On the side of a robot's elbow a servo motor stands out 175 mm from the housing's face, and this part hides it and its plugs from knocks and splashes, on 3,000 arms a year. Taking the motor's axis and that face as datum (x forward, z up), the flange reaches 60 mm from the axis, the plugs point down and back, and their leads loop down to z = −112 after coming in from the front near z = −42, within 60 mm of the face.
Two steel posts carry the part, with outer faces at x = 68 (z = −82) and x = −103 (z = 8), both leaning inward by 1° and threaded M6 at 14 and 164 mm from the face; other cable plugs lie in front at x = 67, z = 48, and a guard passes over at 206 mm.

A deep, light shell in this number calls for injection moulding, in ABS coloured through, with a 3 mm wall.

It is 177 x 234 mm at the rim and ends 198 mm from the housing, 8 mm under the guard. The lower part is the roomiest, for the looping leads. The upper front corner is cut off at 45°, which leaves space for the plugs outside. All sides lean 1° so that the shell leaves the mould, and the posts lean with them. The crown's edge is rounded by 18 mm.

The leads enter through a notch in the front rim, from z = −60 to −24. Its sides lean 4°, so cavity and core shut against each other there and the mould needs no slide.

The four screw holes lie across the draw, so they are drilled afterwards in a jig. They are 9 mm, for flanged steel sleeves: the screws tighten onto steel, and the plastic doesn't creep under them.

The model, in FreeCAD:

```python
"""Elbow cover. x runs forward and z up from the motor's axis; y runs out of the housing, whose face lies at y = -50 (J3_PAD)."""

import math
import FreeCAD as App
import Part
from FreeCAD import Vector

SHUT_OFF = math.tan(math.radians(4))  # lean of a moulded notch's sides, where cavity and core shut on each other
COVER_WALL = 3
COVER_SLEEVE = 9
GATE_RING = [(9, 0.5), (13, 0.5), (12, -0.4), (10, -0.4)]
J3_PAD = -50
POST_SCREWS = (14, 164)
POSTS_AT = [(1, -82), (-1, 8)]  # front or rear, z
ELBOW_COVER = [(-106, -142, 48), (71, -142, 48), (71, 4, 30), (-17, 92, 30), (-68, 92, 30), (-106, 56, 30)]
ELBOW_COVER_TOP, ELBOW_COVER_DRAFT = 148, 1
ELBOW_GATE = (-10, -24)
WIRE_NOTCH = (-60, 14, -60, -24)  # for the motor's wires: its ends in y and its sides in z
POST_X = {1: ELBOW_COVER[1][0] - COVER_WALL, -1: ELBOW_COVER[0][0] + COVER_WALL}


def inset(corners, by):
    """The outline moved inward, its radii with it."""
    points = [Vector(x, y, 0) for x, y, r in corners]
    moved = []
    for k, p in enumerate(points):
        a = (p - points[k - 1]).normalize()
        b = (points[(k + 1) % len(points)] - p).normalize()
        q = p + Vector(-a.y - b.y, a.x + b.x, 0) * (by / (1 + a.dot(b)))
        moved.append((q.x, q.y, corners[k][2] - by))
    return moved


def sketch(points, radii):
    """A wire through corners in space, each rounded by its radius."""
    ends = []
    for k, (p, r) in enumerate(zip(points, radii)):
        if not r:
            ends.append((p, p, p))
            continue
        a = (points[k - 1] - p).normalize()
        b = (points[(k + 1) % len(points)] - p).normalize()
        half = a.getAngle(b) / 2
        middle = p + (a + b).normalize() * (r / math.sin(half) - r)
        ends.append((p + a * (r / math.tan(half)), middle, p + b * (r / math.tan(half))))
    edges = []
    for k, (first, middle, last) in enumerate(ends):
        if (first - ends[k - 1][2]).Length > 1e-4:
            edges.append(Part.LineSegment(ends[k - 1][2], first).toShape())
        if radii[k]:
            edges.append(Part.Arc(first, middle, last).toShape())
    return Part.Wire(edges)


def drafted(corners, *levels):
    """Lofts an outline through (level, inset) pairs along y."""
    wires = []
    for level, by in levels:
        moved = inset(corners, by)
        wires.append(sketch([Vector(x, level, z) for x, z, r in moved], [r for x, z, r in moved]))
    return Part.makeLoft(wires, True, True)


def gate_ring():
    """The groove around the gate."""
    (inner, top), (outer, _), (outer_foot, foot), (inner_foot, _) = GATE_RING
    base = Vector(ELBOW_GATE[0], ELBOW_COVER_TOP + foot, ELBOW_GATE[1])
    ring = Part.makeCone(outer_foot, outer, top - foot, base, Vector(0, 1, 0))
    return ring.cut(Part.makeCone(inner_foot, inner, top - foot, base, Vector(0, 1, 0)))


def elbow_cover_body(wall=0):
    lean = lambda y: wall + (y - J3_PAD) * math.tan(math.radians(ELBOW_COVER_DRAFT))
    top = ELBOW_COVER_TOP - wall
    body = drafted(ELBOW_COVER, *((y, lean(y)) for y in (J3_PAD + 1 - wall, top)))
    body = body.makeFillet(18 - wall, [e for e in body.Edges if e.CenterOfMass.y > top - 0.01])
    if not wall:
        body = body.cut(gate_ring())
    return body


def elbow_cover_reliefs():
    """The notch in the rim, carried on outward as the mould's parting."""
    mouth, end, low, high = WIRE_NOTCH
    lean = (end - mouth) * SHUT_OFF
    corners = [(mouth, low - lean), (end, low), (end, high), (mouth, high + lean)]
    rim = sketch([Vector(60, y, z) for y, z in corners], [0, 8, 8, 0])
    return Part.Face(rim).extrude(Vector(130 - 60, 0, 0))


def elbow_cover_screws():
    """The holes for the screws' sleeves, square to the drafted walls."""
    draft = math.radians(ELBOW_COVER_DRAFT)
    holes = []
    for side, z in POSTS_AT:
        along = Vector(-side * math.sin(draft), math.cos(draft), 0)
        out = Vector(side * math.cos(draft), math.sin(draft), 0)
        for screw in POST_SCREWS:
            base = Vector(POST_X[side], J3_PAD, z) + along * screw + out * (COVER_WALL - 5)
            holes.append(Part.makeCylinder(COVER_SLEEVE / 2, 10, base, out))
    return holes


cover = elbow_cover_body()
cover = cover.cut(elbow_cover_body(COVER_WALL))
cover = cover.cut(elbow_cover_reliefs())
for hole in elbow_cover_screws():
    cover = cover.cut(hole)

result = cover
Part.show(result)
```
